If somebody holds an oscillating fan's head, the sweep drive must slip at about 0.7 N m; normal sweeping takes 0.2. Design the driving half of that clutch. It sits on a 7.96 mm shaft and is fixed by an M3 set screw on a flat, centred 8.4 mm above the clutch's parting face. The driven wheel below, 36 mm across, carries two 5 mm balls opposite each other at 11.5 mm radius, each pressed up by a spring with just under 30 N. The gear case begins 18.6 mm above the parting face at the shaft's axis, and its underside falls by 1.5 degrees toward the motor. Slipping may go on for minutes. 30,000 a year.

Two balls need matching hollows, and these come free if the part is pressed from powder. I use sintered steel, with the notches hardened because the balls hammer over them during a slip.

The flange is 30 mm across and 3.5 thick, with eight cone notches in its lower face, 45 degrees apart at 11.5 mm radius. After a slip the balls drop in again within an eighth of a turn. The flanks rise at 30 degrees. The slope alone gives 2 × 29 × 11.5 × tan 30 = 0.39 N m, and I expect friction to bring it to about 0.7, which needs a test.

An 18 mm hub above gives the set screw its thread and the bore a long seat on the shaft. The whole part is 18.2 mm high, 0.4 short of the case at the axis and 0.15 at the hub's edge toward the motor. Its steps all face along the pressing direction; only the screw hole is drilled and tapped.

The part in CadQuery (millimetres):

```python
"""Clutch flange, hub up. The parting face lies at z = -43.4."""

import cadquery as cq
from math import acos, atan2, degrees, hypot, radians, tan

FLANK = 30
ANCHOR = 30
MODULE = 0.7
WHEEL_TEETH = 40
PINION_TEETH = 17
GEAR_TEETH = 68
WORM_D = 9.4
GEAR_Y, WHEEL_X = 86, -(WORM_D + MODULE * WHEEL_TEETH) / 2
CRANK_X = WHEEL_X + MODULE * (PINION_TEETH + GEAR_TEETH) / 2
CRANK_D = 8
CRANK_FLAT = 3
GEAR_HUB_D = 18
SET_SCREWS = (-15.5, -35)
CRANK_Z = -61.5
CRANK_T = 18
ECCENTRIC = 9.5
DISC_GAP = 0.1
NOTCHES = 8
NOTCH_D = 4.4
CLUTCH_R, CLUTCH_ANGLES = 11.5, (135, 315)  # two balls drive the crank wheel, and slip at 0.7 N m if the head is held
FLANGE_R, FLANGE_T, FLANGE_Z, FLANGE_TOP = 15, 3.5, CRANK_Z + CRANK_T + DISC_GAP, -25.2
LINK_L = 87


def notch(d, flank):
    deep = (d / 2 - 0.4) * tan(radians(flank))
    return (
        cq.Workplane("XZ")
        .polyline([(0, 0), (d / 2, 0), (0.4, deep), (0, deep)])
        .close()
        .revolve(360, (0, 0, 0), (0, 1, 0))
        .val()
    )


REACH = hypot(ANCHOR - CRANK_X, GEAR_Y)
CRANK_ANGLE = degrees(atan2(-GEAR_Y, ANCHOR - CRANK_X) - acos((REACH**2 + (2 * ECCENTRIC) ** 2 - LINK_L**2) / (4 * REACH * ECCENTRIC)))


def flange_blank():
    base = cq.Workplane("XY", origin=(0, 0, FLANGE_Z))
    disc = base.circle(FLANGE_R).extrude(FLANGE_T)
    hub = base.circle(GEAR_HUB_D / 2).extrude(FLANGE_TOP - FLANGE_Z)
    cutter = notch(NOTCH_D, FLANK)
    notches = base.polarArray(CLUTCH_R, CRANK_ANGLE + CLUTCH_ANGLES[0], 360, NOTCHES).eachpoint(
        lambda loc: cutter.moved(loc), True
    )
    return disc.union(hub).cut(notches)


bore = cq.Workplane("XY", origin=(0, 0, FLANGE_Z - 1)).circle(CRANK_D / 2).extrude(FLANGE_TOP - FLANGE_Z + 2)
set_screw = (
    cq.Workplane("XZ", origin=(0, -CRANK_FLAT, SET_SCREWS[1]))
    .circle(1.5)
    .extrude(GEAR_HUB_D / 2)
)

result = flange_blank().cut(bore).cut(set_screw)
```
